The robot's head is a hollow shell open at the back. This part closes it, hides the leads inside and carries both ears.

Datum: the head's middle and the nodding axis, with depth counted to the rear from the seam. At the seam the shell is 140 mm wide and reaches from 15 to 105 mm above the axis, with 25 mm corners and a 2 mm wall; its roof rises 12° to the rear. Inside its rim, their ends flush with the seam, are four bosses, 8 mm across, with pilot holes for 2.9 × 9.5 mm screws at x = ±59, 26 and 93 mm up.

Each ear has a 10 mm collar, then a 7 mm peg, 13 long, with a flat facing forward 2.7 from its axis and a pilot hole across it 9.6 from the collar. The collars seat at x = ±69.1, 17.6 deep and 85.7 up; followed outward, the pegs' axes lean 8° to the rear and 7.5° upward.

An ear may be pushed with 5 N at its tip, 59 mm above its peg. Keep it light, since the neck carries it, and within 45 mm of depth. Twenty a year.

Light and rounded at 20 a year means a thin PLA print. The cover continues the shell's form for 34 mm with a 2 mm wall, and is printed on its back with supports under the rounded edges and, inside, under the ears' bosses, which jut out 9 to 11 mm from the wall.

A lip 3 mm long and 1.4 thick enters the shell with 0.2 mm of play and lines up the two halves; the wall is thicker where the lip grows out of it. Four screw tubes seat the heads 3 mm behind the seam, so a 9.5 mm screw has 6.5 mm left for the shell. Their counterbores open outward through the rounded corners, which avoids feather edges.

For each ear a 12 mm boss ends in a flat seat for the collar, where the curved wall has none. Its keyed socket is 13.9 mm deep, because 5 N at the ear's tip levers on it with 0.3 N·m. The ear's screw goes in from the open front, pulls the peg's flat tight, and is hidden once the head is closed.

The part in CadQuery (millimetres):

```python
"""Rear cover. Here y counts to the rear from the nodding axis, so the seam lies at y = 26."""

import math
import cadquery as cq

SIDES = (1, -1)  # right, then left, seen from the front
COUNTERBORE_D = 6.2
PILOT_CLEAR = 3.2
PLAY = 0.2  # a side, round printed pieces
PEG_D, PEG_FLAT = 7, 2.7  # the keyed pegs of the ears
HEAD_W, HEAD_R, HEAD_WALL, HEAD_FLOOR, FACE_Y, FACE_TOP, ROOF_SLOPE = 140, 25, 2, 15, -36, 72, 12
HEAD_REAR, SEAM_Y, LIP_LEN, LIP_T = 60, 26, 3, 1.4
COVER_SCREWS = [(s * 59, z) for s in SIDES for z in (26, 93)]
COVER_SEAT, COVER_NOTCH_Y = 3, 41
EAR = cq.Plane(  # the right ear's inner face, on its peg
    cq.Location((71.7, 44, 86))
    * cq.Location((0, 0, 0), (0, 0, 1), 8)
    * cq.Location((0, 0, 0), (0, 1, 0), -7.5)
)
EAR_COLLAR = 2.6
EAR_SCREW = 12.2
EAR_BOSS = 16.5
EAR_BOSS_W = 12


def front(y):
    """A workplane for x and z; it extrudes forward."""
    return cq.Workplane("XZ", origin=(0, y, 0))


def slab(y, depth):
    """All that lies from y to so far behind it."""
    return front(y).rect(2 * HEAD_W, 2 * HEAD_W).extrude(-depth)


def lever(y, a, ra, b, rb):
    """The outline round two circles."""
    a, b = cq.Vector(*a, 0), cq.Vector(*b, 0)
    way = (b - a).normalized()
    lean = (ra - rb) / (b - a).Length
    across = cq.Vector(0, 0, 1).cross(way) * math.sqrt(1 - lean ** 2)
    n0, n1 = [way * lean + across * s for s in SIDES]
    start, end = a + n0 * ra, b + n0 * rb
    back = a + n1 * ra
    return (
        front(y)
        .moveTo(start.x, start.y)
        .lineTo(end.x, end.y)
        .threePointArc(b + way * rb, b + n1 * rb)
        .lineTo(back.x, back.y)
        .threePointArc(a - way * ra, start)
        .close()
    )


def skull(inset):
    """The head's outer body, or what lies so far inside it: an upright face, a level floor and a roof that rises to the rear."""
    slope = math.radians(ROOF_SLOPE)

    def roof(y):
        return FACE_TOP + (HEAD_R - inset) / math.cos(slope) + (y - FACE_Y - HEAD_R) * math.tan(slope)

    face, rear, floor = FACE_Y + inset, HEAD_REAR - inset, HEAD_FLOOR + inset
    half_w = HEAD_W / 2 - inset
    return (
        cq.Workplane("YZ", origin=(-half_w, 0, 0))
        .polyline([(face, floor), (rear, floor), (rear, roof(rear)), (face, roof(face))])
        .close()
        .extrude(2 * half_w)
        .edges()
        .fillet(HEAD_R - inset)
    )


lip_out = HEAD_WALL + PLAY
outward = [((x, z), (x * 1.12, z + (6 if z > FACE_TOP else -6))) for x, z in COVER_SCREWS]
hollow = skull(lip_out + LIP_T)

lip = (
    skull(lip_out)
    .cut(hollow)
    .intersect(slab(SEAM_Y - LIP_LEN, LIP_LEN))
    .cut(front(SEAM_Y).pushPoints(COVER_SCREWS).circle(11 / 2).extrude(LIP_LEN))
)

# the thick rim under the lip, and the screw tubes
rim = skull(HEAD_WALL / 2).cut(hollow).intersect(slab(SEAM_Y, COVER_SEAT))
for screw, corner in outward:
    rim = rim.union(lever(SEAM_Y, screw, 4.8, corner, 6).extrude(SEAM_Y - HEAD_REAR))
rim = rim.intersect(skull(HEAD_WALL / 4))

cover = (
    skull(0)
    .cut(skull(HEAD_WALL))
    .intersect(slab(SEAM_Y, HEAD_REAR))
    .union(rim)
    .union(lip)
)

# boss and socket for the ear; its screw goes in from the open face and draws the peg's flat tight
socket = cq.Plane(EAR.toWorldCoords((-EAR_COLLAR, 0, 0)), EAR.yDir, EAR.xDir)
boss_outline = (
    cq.Sketch()
    .rect(EAR_BOSS_W, EAR_BOSS_W)
    .vertices("<X")
    .fillet(2)
    .reset()
    .vertices(">X")
    .fillet(5)
    .reset()
)
boss = cq.Workplane(socket).placeSketch(boss_outline).extrude(EAR_COLLAR - EAR_BOSS)

# round, with a flat that clocks it
peg_r = PEG_D / 2 + PLAY
flat_half = math.sqrt(peg_r ** 2 - PEG_FLAT ** 2)
keyed_peg = (
    cq.Workplane(socket)
    .moveTo(-PEG_FLAT, -flat_half)
    .threePointArc((peg_r, 0), (-PEG_FLAT, flat_half))
    .close()
    .extrude(EAR_COLLAR - EAR_BOSS)
)
screw_mouth = EAR.toWorldCoords((-EAR_SCREW, -EAR_BOSS_W / 2, 0))
ear_screw = (
    cq.Workplane(cq.Plane(screw_mouth, EAR.xDir, EAR.yDir))
    .circle(PILOT_CLEAR / 2)
    .extrude(EAR_BOSS_W / 2)
)

cover = cover.union(boss).cut(keyed_peg).cut(ear_screw)
cover = cover.intersect(cq.Workplane("YZ").rect(4 * HEAD_W, 4 * HEAD_W).extrude(HEAD_W))
cover = cover.mirror("YZ", union=True)

for y, d in ((0, PILOT_CLEAR), (COVER_SEAT, COUNTERBORE_D)):
    cover = cover.cut(front(SEAM_Y + y).pushPoints(COVER_SCREWS).circle(d / 2).extrude(-HEAD_REAR))

# the counterbores open outward, which leaves no feather edge
notch_r = COUNTERBORE_D / 2 + PLAY
for screw, corner in outward:
    cover = cover.cut(lever(COVER_NOTCH_Y, screw, notch_r, corner, notch_r).extrude(COVER_NOTCH_Y - HEAD_REAR))

result = cover
```
